This part is the right-hand side wall of a breaker's switching mechanism. Its datum is a 4 mm pilot on the moulded seat, 19.5 mm right of the pole's middle; positions are forward and up from there. M5 screws come from below at 19.5 mm in front and behind, reaching 4.3 mm above the seat. It holds a 6 mm lever pivot at (-17.5, 29) and 7 mm pins at (9.5, 49), (18.5, 38) and (-50.5, 39). An 18 mm crossbar runs past at (-34.5, 18). The lever's outer face is 27.2 mm from the pole's middle, and the chamber wall is at 32 mm. A cross wall stands 26 mm in front of the datum. A pin in the lever, 46.5 mm from the pivot, carries an 11 mm clip and reaches 29.4 mm from the middle; it swings between 35.5° and 65° above forward. The lever's straight rear edge, 8 mm behind its pivot, must be stopped when it leans back 11°. The pivot takes 330 N toward the seat; a 250 N push on the handle, 98 mm from the pivot, may reach this stop. Make 20,000 a year.

All the pins must keep their places relative to one another, so one die pierces them in one 2 mm steel plate with a folded foot.

- **Foot:** it turns inward over the screws. Drawn collars raise the M5 threads to 4 mm, which 2 mm sheet could not give. A 4.1 mm hole fits the pilot and sets the frame's position.
- **Plate:** its inner face is 27.4 mm from the middle, 0.2 mm clear of the lever. The rear part reaches back over the crossbar to the far pin, so the bar can turn beneath it. The front top corner is cut off, 0.7 mm clear of the swinging clip.
- **Stop:** a 6.5 mm peg, half-sheared 1.2 mm inward, meets the lever's edge 26 mm from the pivot. The worst push is 250 x 98 / 26 = 940 N. It comes sideways, so the 0.8 mm of metal left round the peg takes it in bearing, at 940 / (6.5 x 0.8) = 181 MPa. The lever touches the peg 1.1 mm from the middle of that metal, which adds 940 x 1.1 / (π x 3.25² x 0.8) = 39 MPa of shear. Soft steel sheet has a tensile strength of at least 270 MPa, so the peg holds.

That push also loads the pivot with 940 - 250 = 690 N, roughly square to the 330 N. Together they make 765 N, a bearing pressure of 765 / (6 x 2) = 64 MPa. Zinc plating follows.

CAD program (OpenSCAD, mm):

```openscad
// Right frame. x runs forward, y up from the panel and z right from the pole's middle.
// The pilot's axis meets the seat at [9.5, 19, 19.5].

$fn = 96;

SEAT = 19;
LEVER_AT = [-8, 48];
CRADLE_AT = [19, 68];
LATCH_AT = [-41, 58];
STOP_AT = [28, 57];
OFF = -9;
RESET = 2;
STEEL_T = 2;
BEND_R = 1;
HOLE = 6.1;
FRAME_HOLE = 7.1;
PLAY = 0.2;
LEVER_IN = 25.2;
LEVER_U = [-8, 19];
FRAME_X = LEVER_IN + STEEL_T + PLAY;
FOOT_X = 14;
FOOT_U = [-15.5, 34.5];
FOOT_SCREW_X = 19.5;
FOOT_SCREW_U = [-10, 29];
COLLAR_M5 = 2;
SHEAR_D = 6.5;
SHEAR_H = 1.2;
PILOT_D = 4.1;
PILOT_U = (FOOT_SCREW_U[0] + FOOT_SCREW_U[1]) / 2;
eps = 0.01;

function toward(p, length, angle) = p + length * [cos(angle), sin(angle)];

function bearing(p, q) = atan2(q[1] - p[1], q[0] - p[0]);

function turned(p, about, angle) =
    toward(about, norm(p - about), bearing(about, p) + angle);

RESET_STOP = turned([LEVER_AT[0] + LEVER_U[0] - SHEAR_D / 2, LEVER_AT[1] + 26],
                    LEVER_AT, RESET - OFF);

function xy(c) = [c[0], c[1]];

// The arc of radius r that rounds corner p between its neighbours a and b.
function rounded(a, p, b, r) =
    let (u = (a - p) / norm(a - p),
         v = (b - p) / norm(b - p),
         half = acos(u * v) / 2,
         turn = sign(cross(p - a, b - p)),
         centre = p + (u + v) / norm(u + v) * r / sin(half),
         start = bearing(a, p) - 90 * turn,
         sweep = turn * (180 - 2 * half),
         steps = max(2, ceil($fn * abs(sweep) / 360)))
    [for (i = [0 : steps]) toward(centre, r, start + sweep * i / steps)];

// A polygon; a corner's third number is its radius.
module outline(corners) {
    n = len(corners);
    polygon([
        for (i = [0 : n - 1])
            let (c = corners[i])
            each len(c) == 3
                ? rounded(xy(corners[(i + n - 1) % n]), xy(c), xy(corners[(i + 1) % n]), c[2])
                : [c]
    ]);
}

module holes(d, places) {
    for (p = places) translate(p) circle(d = d);
}

// A round boss or hole, d across, from height start to end.
module post(d, start, end) {
    translate([0, 0, start]) cylinder(d = d, h = end - start);
}

// The frame's side view, with the foot's edge on the seat.
module side_view() {
    rear = FOOT_U[0];
    front = FOOT_U[1];
    difference() {
        outline([[rear, SEAT - eps], [front, SEAT - eps], [front, 60.5, 5], [21.5, 75, 5],
                 [-8, 75, 5], [-17, 79, 5], [-31, 79, 5], [-37, 65, 3],
                 [-48, 65, 5], [-48, 51, 5], [rear, 47, 4]]);
        holes(HOLE, [LEVER_AT]);
        holes(FRAME_HOLE, [CRADLE_AT, LATCH_AT, STOP_AT]);
    }
}

// The bent sheet: a foot on the seat and a wall that stands on it.
module fold() {
    rotate([90, 0, 90])
        linear_extrude(height = 200, center = true)
            outline([[SEAT, FOOT_X], [SEAT + STEEL_T, FOOT_X],
                     [SEAT + STEEL_T, FRAME_X, BEND_R], [100, FRAME_X],
                     [100, FRAME_X + STEEL_T],
                     [SEAT, FRAME_X + STEEL_T, BEND_R + STEEL_T]]);
}

// Places children on the foot's outer face, with z into the frame.
module on_web(u) {
    translate([u, SEAT, FOOT_SCREW_X]) rotate([-90, 0, 0]) children();
}

difference() {
    union() {
        intersection() {
            linear_extrude(height = FRAME_X + STEEL_T + eps) side_view();
            fold();
        }
        // Tapped collars drawn up out of the foot.
        for (u = FOOT_SCREW_U)
            on_web(u) post(5 + STEEL_T, STEEL_T - eps, STEEL_T + COLLAR_M5);
        // A peg pushed out of the wall.
        translate(RESET_STOP) post(SHEAR_D, FRAME_X - SHEAR_H, FRAME_X + eps);
    }
    for (u = FOOT_SCREW_U)
        on_web(u) post(5, -eps, STEEL_T + COLLAR_M5 + eps);
    on_web(PILOT_U) post(PILOT_D, -eps, STEEL_T + eps);
    translate(RESET_STOP)
        post(SHEAR_D, FRAME_X + STEEL_T - SHEAR_H, FRAME_X + STEEL_T + eps);
}
```
